A rover's suspension arm swings on a pin between two 3 mm plates, which lie on either side of a 32 mm wide rail. Two of these parts at each pivot keep the plates parallel and their pin holes in line, and stop the arm at 6° each way. Each plate has 6 mm reamed holes for them, 56 mm to either side of the pin and 25 mm above it. The arm is a square tube, 28 mm wide and high, centred on the pin, and its top face strikes them. A wedged wheel presses it on with about 300 N. Eight are needed a year; the pivot is open to sand, and the plates must come off for service.

The stop angle sets the diameter. With the tube at 6°, its top face lies (25 - 56 x tan 6°) x cos 6° - 14 = 5 mm from the hole's axis, so the body is 10 mm across.

It is turned from 6061-T6, with shoulders 32 mm apart. A plain spacer on a bolt would leave the plates to the bolt's clearance; here a 5.96 mm spigot at each end fits the reamed hole and lines them up. The spigots are 2.7 mm long, 0.3 mm short of the plate's thickness, so the washer clamps the plate and not the spigot.

Each end is tapped M3, 10 mm deep, so either plate can come off alone. The tube strikes 28 mm of the body, partly over the drilled holes, where the wall is still 3.5 mm thick. The holes stop 13 mm in and leave the middle solid, where the bending is greatest. There 300 N spread over those 28 mm bends it by 150 x (16 - 7) = 1,350 N mm, or 14 MPa.

The model, in build123d:

```python
"""Stand-off post, drawn upright: its axis is z, and its shoulders bear on the plates at z = 0 and z = 32."""

from build123d import *

PLATE = 3
CHANNEL = 32
STOP_D, STOP_SPIGOT = 10, PLATE - 0.3  # posts end the swing, and their spigots hold a pivot's two plates in line
PIN_D = 6
PIN_PLAY = 0.04


def turned(outline):
    """A solid of revolution from (radius, z) corners."""
    with BuildPart() as part:
        with BuildSketch(Plane.XZ):
            Polygon(*outline, align=None)
        revolve(axis=Axis.Z)
    return part.part


EDGE = 0.3  # broken edges and lead-ins
POST_TAP = 10
length = CHANNEL

r, spigot, low, high = STOP_D / 2, (PIN_D - PIN_PLAY) / 2, -STOP_SPIGOT, length + STOP_SPIGOT
half = [(0, low), (spigot - EDGE, low), (spigot, low + EDGE), (spigot, 0), (r, 0)]
with BuildPart() as post:
    add(turned([*half, *[(x, length - z) for x, z in reversed(half)]]))
    for plane in (Plane.XY.offset(high), Plane(origin=(0, 0, low), z_dir=(0, 0, -1))):
        with Locations(plane):
            Hole(1.5, POST_TAP)
            Hole(1.25, POST_TAP + 3)

result = post.part
```
